- Turns with a toy bulldozer's front axle and rocks the blade once a turn.
- Axle seat: 2.4 mm, knurled to about 2.6 mm, 4.5 mm long, with a 3.2 mm collar at one end. The part must first pass an end knurled to 2.2 mm.
- Blade pivot: 14 mm ahead of the axle and 2 mm below it.
- Follower: a flat plastic bar behind the pivot, pressed up from below by the blade's weight. With the blade level, its face lies 2.83 mm below the pivot.
- Swing wanted: at least 4° up and 9° down from level.
- Load: up to 25 N from the bar, when a finger presses on the blade.
- About 256 rpm, dry.
- 60,000 needed a year.

A round disc set off-centre gives a smooth stroke against a flat bar, and a round track is easy to mould true. With a radius of 4.2 mm and a throw of 1.85 mm, the blade swings 5° up and 10° down, a little more than asked.

The throw has a limit. On the thin side 4.2 - 1.85 - 1.19 leaves 1.16 mm of material beside the bore, and more throw would eat into that.

The disc is 3 mm wide. A 4.4 mm hub lengthens the piece to 4.5 mm, so that it grips the whole knurled seat. The bore of 2.37 mm slips over the 2.2 mm end, then presses on the seat up to the collar. Acetal slides on the plastic bar without grease. The mould parts at the disc's flat side, which keeps the seam off the track.

The part in CadQuery (millimetres):

```python
"""Cam wheel."""

import math
import cadquery as cq

RIB_DRAFT = 0.6  # the hub; the bore and the disc's track are straight
RIB_LEAN = math.tan(math.radians(RIB_DRAFT))
PRESS = 0.03  # the bore lies this far under the axle seat's size before knurling, which adds another 0.2
BAND_D = 2.4
BAND_L = 4.5
CAM_R = 4.2
CAM_THROW = 1.85
CAM_W = 3
BAND_HUB_D = 4.4


def post(tip, root, d):
    """A round boss or core pin of diameter d at its tip, drafted toward its root."""
    return (
        cq.Workplane("XZ")
        .polyline([(0, tip), (d / 2, tip), (d / 2 + abs(root - tip) * RIB_LEAN, root), (0, root)])
        .close()
        .revolve(360, (0, 0, 0), (0, 1, 0))
    )


def bore(d, length, lead=0.25):
    """A through bore with a lead-in at each end."""
    r = d / 2
    return (
        cq.Workplane("XZ")
        .polyline([(0, 0), (r + lead, 0), (r, lead), (r, length - lead), (r + lead, length), (0, length)])
        .close()
        .revolve(360, (0, 0, 0), (0, 1, 0))
    )


result = (
    cq.Workplane("XY")
    .center(CAM_THROW, 0)
    .circle(CAM_R)
    .extrude(CAM_W)
    .union(post(BAND_L, CAM_W, BAND_HUB_D))
    .cut(bore(BAND_D - PRESS, BAND_L))
)
```
